- 240 a year, four to each machine.
- Job: joins a castor's arm to the end of a chassis cross beam and closes that beam.
- Datum: the end of the beam, on its axis. The beam is steel box tube, 80 x 80 mm with 4 mm walls.
- The arm is a level steel plate, 96 mm wide and 15 mm thick. Its underside is level with the beam's axis, and its inner end is cut to suit this part.
- A lengthwise chassis tube meets the beam on one side, 40 mm from the axis. Its outer face is flush with the beam's end.
- Load: 1.7 kN upwards from the castor, as far as 97 mm beyond the beam's end.
- Nothing may hang more than 53 mm below the axis.
- Indoors, painted together with the chassis.

The arm meets the beam at half height, where an open tube offers only the edges of its two side walls. A plate across the end spreads the load into all four walls.

The moment is 1.7 kN x 97 mm = 165 N m. Over the beam's depth that is a pull of about 2.2 kN in the bottom wall, or 7 MPa in 80 x 4 mm of steel. The plate itself has to carry the arm's push from mid-height out to those walls, so I make it 10 mm thick.

Its outline follows from the welds. It is 108 x 92 mm, which leaves a 6 mm land beside the arm and above and below the beam for the fillets. The extra width also laps the lengthwise tube, so the cap is welded to that too. It is laser-cut from S355 with 8 mm corners and needs no holes.

CAD program (build123d, mm):

```python
"""Beam cap. Shuts the end of a cross beam, and leads the outrigger's moment into all four of its walls."""

import math
from build123d import *

BEAM_H = 80
OUTRIGGER_W = 96
CAP_T = 10
CAP_LAND = 6
X, Y, Z = Vector(1, 0, 0), Vector(0, 1, 0), Vector(0, 0, 1)


def joined(arcs):
    """The face inside corner arcs (start, middle, end) and the straights between them."""
    edges = []
    for (a, m, b), (c, _, _) in zip(arcs, arcs[1:] + arcs[:1]):
        if (a - b).length > 1e-6:
            edges.append(Edge.make_three_point_arc(a, m, b))
        if (b - c).length > 1e-6:
            edges.append(Edge.make_line(b, c))
    face = Face(Wire(edges))
    return face if face.normal_at().Z > 0 else -face


def outline(corners, radius=0):
    """A polygon (x, y) or (x, y, r) with rounded corners."""
    points, arcs = [Vector(c[0], c[1]) for c in corners], []
    for k, corner in enumerate(corners):
        p, r = points[k], corner[2] if len(corner) > 2 else radius
        a, b = (points[k - 1] - p).normalized(), (points[(k + 1) % len(points)] - p).normalized()
        half = math.acos(max(-1, min(1, a.dot(b)))) / 2
        arcs.append((p + a * (r / math.tan(half)), p + (a + b).normalized() * (r / math.sin(half) - r), p + b * (r / math.tan(half))) if r else (p, p, p))
    return joined(arcs)


def oblong(x0, x1, y0, y1, r=0):
    return outline([(x0, y0), (x1, y0), (x1, y1), (x0, y1)], r)


def boss(face, start, end, along="z", mode=Mode.ADD):
    plane, way = {"z": (Plane.XY, Z), "x": (Plane.YZ, X), "y": (Plane.XZ, Y)}[along]
    faces = face if isinstance(face, list) else [face]
    extrude([Pos(way * start) * (plane * f) for f in faces], amount=abs(end - start), dir=way * math.copysign(1, end - start), mode=mode)


half, high = OUTRIGGER_W / 2 + CAP_LAND, BEAM_H / 2 + CAP_LAND
with BuildPart() as cap:
    boss(oblong(-half, half, -high, high, 8), 0, CAP_T)

result = cap.part
```
